- This is the soft layer of an exercise bench's back support, between a plywood core and a sewn cover.
- Datum: the middle of the core's top face. The core is 1,040 x 284 mm with 40 mm corners, and its top is arched lengthwise, convex, to a radius of 4,836 mm.
- Four tee-nut flanges, 22 mm across, stand 1.5 mm proud of the core, 65 mm to each side and 400 mm to each end.
- The cover is 1 mm cloth. Its edge is turned down between this part and a side band that rises straight from the core's edge.
- A user of up to 120 kg lies, sits and rolls on it; take 1,200 N over about 280 x 300 mm.
- Indoor use. 30,000 a year.

Spread over the area given, the load is about 14 kPa, so a resilient polyurethane foam will do; its firmness must be settled by a sitting test. I make it 26 mm thick in the middle, which also buries the tee-nut flanges without pockets.

The underside follows the core's arc, so the foam is glued on without being forced to shape. The top is crowned 3 mm across the width. This keeps the cloth taut over the middle, where a flat top would let it wrinkle. The upper edge is rounded to 4 mm so that the cloth doesn't bend over a sharp corner.

In plan it is 1,038 x 282 mm, 1 mm inside the core all round, which leaves exactly the cloth's thickness for the turned-down edge.

Cutting an arched and crowned block from slab would take several passes. At this volume I mould it in a two-part tool that opens upward, and the straight sides and single crown suit that.

CAD program (FreeCAD, mm):

```python
"""Padding. The origin is the middle of the core's underside, 12 mm below the brief's datum."""

from math import degrees

import FreeCAD as App
import Part
from FreeCAD import Vector

ARCH_R = 4800
SPINE_W = 38
STRAP_RISE = 5
BOARD_L = 1040
BOARD_W = 284
BOARD_CORNER = 40
BOARD_H = 39
CROWN = 3
BOARD_EDGE = 5
CORE = 12
CLOTH = 1
TRIM = 1.5
BOARD_R = ARCH_R + SPINE_W / 2 + STRAP_RISE


def plan(inset):
    """The board's outline, set in, as a tall prism."""
    width = BOARD_W - 2 * inset
    length = BOARD_L - 2 * inset
    height = 6 * BOARD_H
    box = Part.makeBox(width, length, height, Vector(-width / 2, -length / 2, -height / 2))
    upright = [e for e in box.Edges if e.BoundBox.ZLength > height / 2]
    return box.makeFillet(BOARD_CORNER - inset, upright)


inset = CLOTH
low = CORE
high = BOARD_H - CLOTH

half = BOARD_W / 2 + 2 * TRIM
sweep = degrees(BOARD_L / BOARD_R)
sides = Part.makePolygon([
    Vector(half, 0, high - CROWN),
    Vector(half, 0, low),
    Vector(-half, 0, low),
    Vector(-half, 0, high - CROWN),
])
crown = Part.Arc(
    Vector(-half, 0, high - CROWN),
    Vector(0, 0, high),
    Vector(half, 0, high - CROWN),
).toShape()
profile = Part.Face(Part.Wire(sides.Edges + [crown]))

centre = Vector(0, 0, -BOARD_R)
axis = Vector(1, 0, 0)
arch = profile.rotated(centre, axis, -sweep).revolve(centre, axis, 2 * sweep)
slab = arch.common(plan(inset)).Solids[0]

top = max(slab.Faces, key=lambda f: f.CenterOfMass.z)
result = slab.makeFillet(BOARD_EDGE - inset, top.Edges)
Part.show(result)
```
